An engine lid of 1.9 mm sheet steel is held open by one gas spring. The spring's upper eye needs an anchorage under the lid.

- The eye's axis is horizontal, 20 mm below the sheet.
- The eye is 10 mm thick and 16 mm across. It turns on a shoulder screw with an M6 thread, and its middle lies 5 mm to one side of the anchorage.
- Spring force 400 N extended, and about 530 N pushed in, as it is with the lid shut. It then pushes almost parallel to the sheet; as the lid opens through 103° it swings round.
- The sheet must not dent or buckle.
- On the side away from the eye, the lid's rim is 21 mm off. The screw's nut must fit there.
- Outdoors, near a warm engine.
- 120 a year.

The spring is weak but the sheet is thin, so the root matters more than the eye. With the lid shut, 530 N acts 20 mm below the sheet and tips the tab with 10.6 N m. On a root as narrow as the 28 mm neck, that would pull at one end of the weld with about 570 N. I spread the root to a bar 120 mm long and 8 mm high, and the pull falls to roughly 130 N.

The rest is a short tongue with a 6.6 mm hole, 11 mm of plate below its centre and rounded corners. The tab is flat, 3.42 mm S235, laser-cut. The screw bears on it at 530/(6 × 3.42) = 26 MPa. It is welded to the lid and powder coated with it.

The part in CadQuery (millimetres):

```python
"""Stay tab."""

import math
import cadquery as cq

T2 = 1.9
T4 = 3.42
CLEAR = {3: 3.4, 5: 5.5, 6: 6.6, 8: 9, 10: 11, 12: 13.5, 14: 15.5, 16: 16.3, 20: 22}  # clearance holes by thread
HOUSE_TOP = 1184
LID_KINK = 281
LID_SLOPE = 22
STAY_TOP = (623, 1162)


def lid_line(x):
    """The height of the lid's underside."""
    return HOUSE_TOP - T2 - max(LID_KINK - x, 0) * math.tan(math.radians(LID_SLOPE)) - 0.2 * (x < LID_KINK)


top = lid_line(STAY_TOP[0]) - STAY_TOP[1]
tab = (
    cq.Workplane("XZ")
    .polyline([(-60, top), (-60, 12), (-14, 12), (-11, -11), (11, -11), (14, 12), (60, 12), (60, top)])
    .close()
    .moveTo(0, 0)
    .circle(CLEAR[6] / 2)
    .extrude(T4 / 2, both=True)
)
tab = tab.edges("|Y").edges(cq.selectors.BoxSelector((-15, -T4, 11), (15, T4, 13))).fillet(4)
tab = tab.edges("|Y").edges("<Z").fillet(9)

result = tab
```
